When a robot's elbow overruns its software limit, a urethane pad on the elbow hits a cast lug on the upper arm. I need the block that holds the pad.

Datum: a point on the machined aluminium seat, y towards the lug. A shoulder, square to the seat and 12 mm high, faces the block at y −15. The pad, 34 wide, 12 high and 9 thick, is bonded on, and its front must lie at y 19. Two M5 threads are at x ±10, y −2. A rough cast wall sweeps past 16 mm above the seat, so nothing may come near it. The lug stands 12 mm out from that wall, so it meets only the upper 8 mm of the pad.

The elbow can push with 1,100 N m at 164 mm from its axis. The screws must not take that in shear. The pad is replaced after a hard hit, so the block should come off from above. One per robot, 100 a year.

The force is 1,100 / 0.164 = 6.7 kN, straight along y. So the block is simply a strut between pad and shoulder: 25 mm long, from y −15 to 10, with square ends.

It is 36 mm wide, to back the whole pad, and 12 high, to match pad and shoulder. On the shoulder that makes 6,700 / (36 × 12) = 16 MPa on average. The lug pushes 8 mm above the seat, 2 mm above the block's middle, which doubles the pressure at the shoulder's top edge, to 31 MPa. Cast aluminium bears that. It also leaves 4 mm under the passing wall.

That gap is why the screw heads are sunk. The recesses are 9.5 mm across and 5.5 deep for heads 5 high, with 6.5 mm of steel left beneath. The 5.5 mm clearance holes let the block settle against the shoulder before the screws are tightened, so they only hold it down.

S235 flat bar, sawn and drilled, needs no milling of its faces. Zinc plating keeps rust off the bond.

CAD program (FreeCAD, mm):

```python
"""Buffer block."""

import FreeCAD as App
import Part
from FreeCAD import Vector

CLEAR = {3: 3.4, 4: 4.5, 5: 5.5, 6: 6.6, 8: 9, 10: 11, 12: 13.5, 16: 18}

STOP_SCREWS = [(-10, -2), (10, -2)]
STOP_BACK = -15
STOP_FRONT = 10
BUFFER_BLOCK, STOP_RECESS = 12, 5.5  # the passing cast wall clears the block by 4

stop = Part.makeBox(36, STOP_FRONT - STOP_BACK, BUFFER_BLOCK, Vector(-18, STOP_BACK, 0))

for x, y in STOP_SCREWS:
    # screw recesses
    stop = stop.cut(Part.makeCylinder(9.5 / 2, STOP_RECESS + 1, Vector(x, y, BUFFER_BLOCK - STOP_RECESS)))
    # screws
    stop = stop.cut(Part.makeCylinder(CLEAR[5] / 2, BUFFER_BLOCK + 2, Vector(x, y, -1)))

result = stop
Part.show(result)
```
